The operator's handle for a 400 V circuit breaker fits on a live steel yoke, so it must insulate. It takes up to 70 N by hand, for 5,000 operations. Origin is the pivot axis with the handle upright; y toward the supply, z forward, x across, in mm.

- Yoke: its bridge has its front face at z = 31.7. A tab 5.8 wide and 1.2 thick stands up from it at y = 0 to z = 39, with a bend of 1.8 inside radius at its root on the supply side. Spring hooks of 1.3 wire lie on the bridge at x = ±6.7.
- Cover: front face at z = 38.5, with a slot 11.8 wide from y = −13.9 to 18.3. Behind the slot it is hollowed to a radius of 36.4, 16 wide. The slot must stay closed at every position, from 18° toward the supply to 14.5° back.

The grip may reach z = 59. Plan for 100,000 a year.

Because the yoke is live, the handle is compression moulded in bakelite, a rigid insulating thermoset.

The grip is 11 × 8 mm at its root and 48 mm from the pivot at its top. With 70 N at the top, the section 12 mm lower sees 840 N·mm, about 7 MPa. The slot for the yoke's tab ends inside the grip, with more than 2 mm of bakelite round it. A small relief clears the bend at the tab's root.

A curved skirt closes the cover's slot from behind. Its outer radius of 36 mm leaves 0.4 mm to the cover, and its arc is long enough to overlap the slot's ends by at least 1 mm at both limits. The skirt is 2 mm thick, so its inside passes 1 mm above the spring hooks. The foot on the yoke is 10.8 mm wide and fits between them.

No screw holds the handle: the tab is 7.3 mm long, and the cover lets the skirt lift only 0.4 mm.

CAD program (CadQuery, mm):

```python
"""Handle. Upright, about the yoke's pivot."""

import cadquery as cq

DRAFT = 0.6
T = 1.2  # thickness of the yoke's bridge and tab
YOKE_R, SKIRT_R, SKIRT_T, KNOB_R, SKIRT_HALF, SKIRT_Y = 30.5, 36, 2, 48, 8, (-24.8, 26.5)
TAB_HALF = 2.9
TAB_TOP = 39
YOKE_BEND = 1.8


def upright(xs, ys, start, end, draft=0):
    """Extrudes a plan outline from one height to another, narrowing by the draft."""
    return (
        cq.Workplane("XY", origin=(sum(xs) / 2, sum(ys) / 2, start))
        .rect(xs[1] - xs[0], ys[1] - ys[0])
        .extrude(end - start, taper=draft)
    )


def drafted(xs, ys, start, end):
    return upright(xs, ys, start, end, DRAFT)


def about(middle, half):
    return middle - half, middle + half


seat = YOKE_R + T
handle = (
    cq.Workplane("YZ")
    .circle(SKIRT_R)
    .circle(SKIRT_R - SKIRT_T)
    .extrude(SKIRT_HALF, both=True)
    .intersect(upright(about(0, SKIRT_HALF), SKIRT_Y, 0, KNOB_R))
    .intersect(drafted(about(0, SKIRT_HALF), about(0, SKIRT_R), SKIRT_R / 2, KNOB_R))
    .union(upright(about(0, 5.5), about(0, 4), SKIRT_R - 1, KNOB_R, draft=2))
    .edges(">Z")
    .fillet(1.2)
    .union(drafted(about(0, 5.4), about(0, 7), SKIRT_R - 1.5, seat))
    .cut(drafted(about(0, TAB_HALF + 0.2), about(0, T / 2 + 0.15), seat, TAB_TOP + 0.4))  # takes the yoke's tab
    .cut(upright(about(0, TAB_HALF + 0.3), (0, T + YOKE_BEND), seat, seat + YOKE_BEND))
)

result = handle
```
